- Joins a potato planter's ground wheel to its axle, which drives the seed feed.
- The axle is plain 20 mm bright bar. The wheel must come off it for repair.
- The wheel's web is 4 mm steel plate with a 28 mm hole, welded to this part.
- Measured from the web's inner face, the axle's 5 mm cross hole lies 21 mm inboard, and the wheel's 225 N load acts 25.5 mm outboard.
- Inboard of the web, 65 mm of axle is free.
- A jam in the feed can put 15 N m through one wheel.
- Wet soil, 1 to 2 km/h.
- Make 2,000 a year.

The wheel's load acts outboard of the web, so the hub needs a long grip on the axle to keep the wheel from rocking. It is 34 mm long on a 20 mm bore. The body is 40 mm in diameter and 30 mm long, and lies inboard, where there is room.

A spigot 27.6 mm in diameter and 4 mm long centres the web and ends flush with its outer face. The 6 mm shoulder behind it sets the web square for welding.

A 5 mm cross hole, 9 mm from the inboard end, meets the axle's hole 21 mm from the web. A spring pin through both carries the drive and can be driven out. At 15 N m it sees 750 N on each shear plane, a small load for a 5 mm pin.

The hub is turned from S235, which welds readily. The cross hole is drilled first, and the bore is reamed after welding, because the heat pulls it out of round. Paint is kept off the bore.

CAD program (FreeCAD, mm):

```python
"""Wheel hub, from its inboard end at z = 0 outward; the web's inner face lies at z = 30."""

import FreeCAD as App
import Part
from FreeCAD import Vector

AXLE_D = 20
CUT_PLAY = 0.4
HUB_D = 40
SPIGOT_D = 28
WHEEL_HUB = (HUB_D, 30), (SPIGOT_D - CUT_PLAY, 4)
HUB_PIN_AT = 9
CHAMFER = 0.5
AXLE_PIN = 5

(hub_d, hub_length), (spigot_d, spigot_length) = WHEEL_HUB
length = hub_length + spigot_length

# Steps up from z = 0 with chamfered ends, bored for the axle
hub = Part.makeCylinder(hub_d / 2, hub_length)
hub = hub.fuse(Part.makeCylinder(spigot_d / 2, spigot_length, Vector(0, 0, hub_length)))
hub = hub.removeSplitter()
end_edges = [
    e for e in hub.Edges
    if abs(e.CenterOfMass.z) < 1e-5 or abs(e.CenterOfMass.z - length) < 1e-5
]
hub = hub.makeChamfer(CHAMFER, end_edges)
hub = hub.cut(Part.makeCylinder(AXLE_D / 2, length + 2, Vector(0, 0, -1)))

# Pin hole right through both walls
pin_hole = Part.makeCylinder(
    AXLE_PIN / 2, 2 * HUB_D, Vector(-HUB_D, 0, HUB_PIN_AT), Vector(1, 0, 0)
)

result = hub.cut(pin_hole)
Part.show(result)
```
